This pawl sits in the lever yoke of a hand hoist and pushes the drum round.

- Datum: its pivot, an 11.96 mm shaft. The drum axis is at x = 80, y = 0; z points toward the user.
- Teeth: tip radius 48 mm, root 41 mm, z = 17 to 30. The driven flank meets the pawl about (46.4, -29.2); load 4.65 kN.
- Along the shaft: a sleeve ends at z = 19.3 and a yoke boss starts at z = 30. Near the drum, the frame's cheek is at z = 36.
- A spring's 1.6 mm wire leg enters at (12.3, -5.3), parallel to the shaft.
- For lowering, the pawl must strike a 1.6 mm wire, centred on z = 33, with a contact at (38.5, -29.5).
- A rib on the yoke, underside at y = -10 and outward from x = -12.8, can limit opening.
- Dirty, wet. 5,000 a year.

The pawl pushes, so it is a short strut. The tooth's reaction passes about 11 mm from the pivot on the closing side and keeps the nose in.

- **Body:** 10 mm thick, z = 19.5 to 29.5, between sleeve and boss. It bears on the tooth at about 100 MPa.
- **Tail:** it reaches out under the yoke's rib and stops the pawl after 10° of opening, with the nose nearly 3 mm clear of the tooth tips.
- **Trip lug:** 7 mm in diameter at (38.5, -29.5), up to z = 34.8. It passes the wire by 1 mm and stays 1.2 mm off the cheek.
- **Holes:** 12.15 mm for the shaft and 1.9 mm for the spring.
- **Pad:** 0.5 mm high, on the near face by the nose.
- **Process:** pressed, sintered and hardened steel. All the raised features are on one face and every hole runs through, so it presses without cross slides.

CAD program (FreeCAD, mm):

```python
"""Drive pawl, drawn from the drum's axis: the pivot is at (-80, 0)."""

import math
import FreeCAD as App
import Part
from FreeCAD import Vector

FRAME_HALF = 43
CHEEK = 7
INSIDE = FRAME_HALF - CHEEK
TEETH = 15
TIP_R = 48
ROOT_R = 41
TOOTH_LEAN = 0.8
PITCH = 360 / TEETH
RATCHET_BACK = 17
RATCHET_FACE = 30
POSE = -6.5
DRIVE_PIVOT = (-80, 0)
PAWL_BACK, PAWL_FACE = RATCHET_BACK + 2.5, RATCHET_FACE - 0.5  # no end play lets a pawl reach the flange
PAWL_PLAY, PAWL_HUB_R = 0.15, 10.5
DRIVE_SHAFT_D = 12
HOLD_NOSE = 310.5
DRIVE_NOSE = HOLD_NOSE - 4 * PITCH - POSE
DRIVE_OUTLINE = [(-53, -15, 20), (-73, 7, 0), (-90.5, 0, 0), (-90.5, -13.25, 2), (-100, -13.25, 2.5), (-100, -19, 2.5), (-80, -19, 6), (-58, -42, 15)]
PAD_OUTLINE, PAD_H = [(-56.5, -36, 2.5), (-46, -35, 0.8), (-59, -26, 2)], 0.5  # raised on the drive pawl's face
TRIP_AT, TRIP_D, TRIP_FACE = (-41.5, -29.5), 7, INSIDE - 1.2
COIL_D = 1.6
WIRE_PLAY = 0.3
WIRE_R = 3.6
COIL_R = 9.9
COIL_ARM = 5.5
COIL_START = -66  # where the coil leaves the pawl's leg


def polar(r, angle, about=(0, 0)):
    return about[0] + r * math.cos(math.radians(angle)), about[1] + r * math.sin(math.radians(angle))


def rounded(corners, z, inset=0):
    """A wire with a radius at each corner; inset draws a convex outline in."""
    points = [Vector(x, y, z) for x, y, r in corners]
    arcs, ends = [], []
    for i, (x, y, r) in enumerate(corners):
        p = points[i]
        a = (points[i - 1] - p).normalize()
        b = (points[(i + 1) % len(points)] - p).normalize()
        half = a.getAngle(b) / 2
        inward = (a + b).normalize()
        p = p + inward * (inset / math.sin(half))
        r -= inset
        if r > 0:
            start, end = p + a * (r / math.tan(half)), p + b * (r / math.tan(half))
            middle = p + inward * (r / math.sin(half) - r)
            arcs.append(Part.Arc(start, middle, end).toShape())
            ends.append((start, end))
        else:
            arcs.append(None)
            ends.append((p, p))
    edges = []
    for i, arc in enumerate(arcs):
        if arc:
            edges.append(arc)
        edges.append(Part.LineSegment(ends[i][1], ends[(i + 1) % len(ends)][0]).toShape())
    return Part.Wire(edges)


COIL_LEG = polar(COIL_ARM + WIRE_R, COIL_START + 90, polar(COIL_R, COIL_START))  # from the drive pivot


def nose(angle):
    return [(*polar(TIP_R + 3, angle + 1.35 * TOOTH_LEAN), 2), (*polar(ROOT_R + 0.35, angle + 0.05), 1)]


def drive_pawl_pad():
    base = rounded(PAD_OUTLINE, PAWL_FACE)
    top = rounded(PAD_OUTLINE, PAWL_FACE + PAD_H, PAD_H * math.tan(math.radians(12)))
    return Part.makeLoft([base, top], True, True)


thickness = PAWL_FACE - PAWL_BACK
pivot = Vector(*DRIVE_PIVOT, PAWL_BACK)

hub = Part.makeCylinder(PAWL_HUB_R, thickness, pivot)
trip = Part.makeCylinder(TRIP_D / 2, TRIP_FACE - PAWL_FACE, Vector(*TRIP_AT, PAWL_FACE))  # trips the loop spring

pawl = Part.Face(rounded(nose(DRIVE_NOSE) + DRIVE_OUTLINE, PAWL_BACK)).extrude(Vector(0, 0, thickness))
pawl = pawl.fuse(hub).fuse(trip).fuse(drive_pawl_pad())
pawl = pawl.cut(Part.makeCylinder((DRIVE_SHAFT_D + PAWL_PLAY) / 2, thickness, pivot))
pawl = pawl.cut(Part.makeCylinder((COIL_D + WIRE_PLAY) / 2, thickness, pivot + Vector(*COIL_LEG, 0)))

result = pawl.removeSplitter()
Part.show(result)
```
